- Carries liquid R404A, at up to 31 bar, from a filter drier on a chiller's floor to an expansion valve.
- Datum: the seat in the drier's outlet, which faces left, 23 mm above the floor. The valve's inlet seat is 401 mm behind, 98 mm left and 156 mm up, and faces forward. Both take 6.35 mm tube, 6 mm deep.
- The 0.26 kg valve has no bracket. It hangs on this line and on its outlet tube.
- In the way, measured from the datum:
  - a frame leg, 209 to 235 mm behind, whose left face is 86 mm left;
  - the pump motor's foot, from 116 mm left;
  - an upright valve bracket, 364 mm behind, 90 to 114 mm left;
  - an insulated pipe 63 mm thick, running rearward from 311 mm behind, its axis 58 mm left and 40 mm up.
- Quantity: 150 a year.

The route is the problem here: a crowded floor, then a climb to a valve that has no bracket.

Soft copper tube, 6.35 x 0.8 mm, fits both sockets and is bent in one piece, so there is no joint between drier and valve. It stays at the drier's height and runs rearward 98 mm left of the datum, with 9 mm to the frame leg and, seen from above, about 15 mm to the motor's foot.

The valve bracket stands right across that lane. The line therefore drifts 17 mm to the right before it, passes it with about 5 mm to spare, and swings back as it starts to climb. It stays about 5 mm clear of the insulated pipe. The riser then goes straight up and turns rearward into the valve.

If the riser held the valve alone, 40 mm off its axis, it would bend at 0.26 x 9.81 x 40 / 17.3 = 6 MPa. Pressure adds 3.1 x 5.55 / 1.6 = 11 MPa. Annealed copper bears both.

The model, in OpenSCAD:

```openscad
// High liquid line.

$fn = 96;

PAD_T = 2;
CASTER_T = 8;
BASE_Z = PAD_T + CASTER_T;
TUBE = 25.4;
FLOOR_Z = BASE_Z + TUBE;
VALVE_X = -272;
RECEIVER_AT = [148, 198, FLOOR_Z];  // where its foot stands
LIQUID_VALVE = [-203, -77, 176];
VALVE_SEAT = 19;
EXPANSION_VALVE = [VALVE_X, LIQUID_VALVE.y, 214];
HIGH_DRIER_D = 42;
HIGH_DRIER_SEAT = 49;
DRIER_CLIP_T = 2;
HIGH_DRIER = [RECEIVER_AT.x, 70, FLOOR_Z + DRIER_CLIP_T + HIGH_DRIER_D / 2];
LIQUID_TUBE = [6.35, 0.8, 12.7];  // diameter, wall, bend radius
LIQUID_RISER = EXPANSION_VALVE + [40, 0, 0];
HIGH_LIQUID = [
    HIGH_DRIER - [0, HIGH_DRIER_SEAT, 0],
    [HIGH_DRIER.x, EXPANSION_VALVE.y, HIGH_DRIER.z],
    [-130, EXPANSION_VALVE.y, HIGH_DRIER.z],
    [LIQUID_RISER.x, -57, HIGH_DRIER.z],
    [LIQUID_RISER.x, LIQUID_RISER.y, 84],
    LIQUID_RISER,
    EXPANSION_VALVE + [VALVE_SEAT, 0, 0]
];
BEND_STEPS = 24;

function unit(a) = a / norm(a);

// Vector a turned about the unit axis n.
function turn(a, n, angle) =
    a * cos(angle) + cross(n, a) * sin(angle) + n * ((n * a) * (1 - cos(angle)));

// Stations [point, u, v] from corner i on; u and v span the section.
function bends(points, radius, u, i = 1) =
    let (along = unit(points[i] - points[i - 1]), v = cross(along, u))
    i == len(points) - 1 ? [[points[i], u, v]] :
    let (
        on = unit(points[i + 1] - points[i]),
        axis = unit(cross(along, on)),
        angle = acos(along * on),
        start = points[i] - along * (radius * tan(angle / 2)),
        centre = start + cross(axis, along) * radius
    )
    concat(
        [for (j = [0 : BEND_STEPS])
            let (t = angle * j / BEND_STEPS)
            [centre + turn(start - centre, axis, t), turn(u, axis, t), turn(v, axis, t)]],
        bends(points, radius, turn(u, axis, angle), i + 1)
    );

// Straights and tangent arcs through the corners; the first straight is level.
function centre_line(points, radius) =
    let (u = [0, 0, 1], along = unit(points[1] - points[0]))
    concat([[points[0], u, cross(along, u)]], bends(points, radius, u));

function ring(station, d) =
    [for (k = [0 : $fn - 1])
        let (a = 360 * k / $fn)
        station[0] + (station[1] * cos(a) + station[2] * sin(a)) * (d / 2)];

// A round tube along the stations: out along the skin, back along the bore.
module swept(line, d, bore) {
    last = len(line) - 1;
    rings = concat(
        [for (i = [0 : last]) ring(line[i], d)],
        [for (i = [0 : last]) ring(line[last - i], bore)]
    );
    count = len(rings);
    polyhedron(
        points = [for (r = rings) for (p = r) p],
        faces = [
            for (i = [0 : count - 1]) for (k = [0 : $fn - 1])
                let (
                    here = i * $fn,
                    next = ((i + 1) % count) * $fn,
                    m = (k + 1) % $fn
                )
                each [[here + k, next + k, next + m], [here + k, next + m, here + m]]
        ],
        convexity = 10
    );
}

// The same line with its first point at the origin.
function from_start(points) = [for (p = points) p - points[0]];

d = LIQUID_TUBE[0];
wall = LIQUID_TUBE[1];
radius = LIQUID_TUBE[2];

swept(centre_line(from_start(HIGH_LIQUID), radius), d, d - 2 * wall);
```
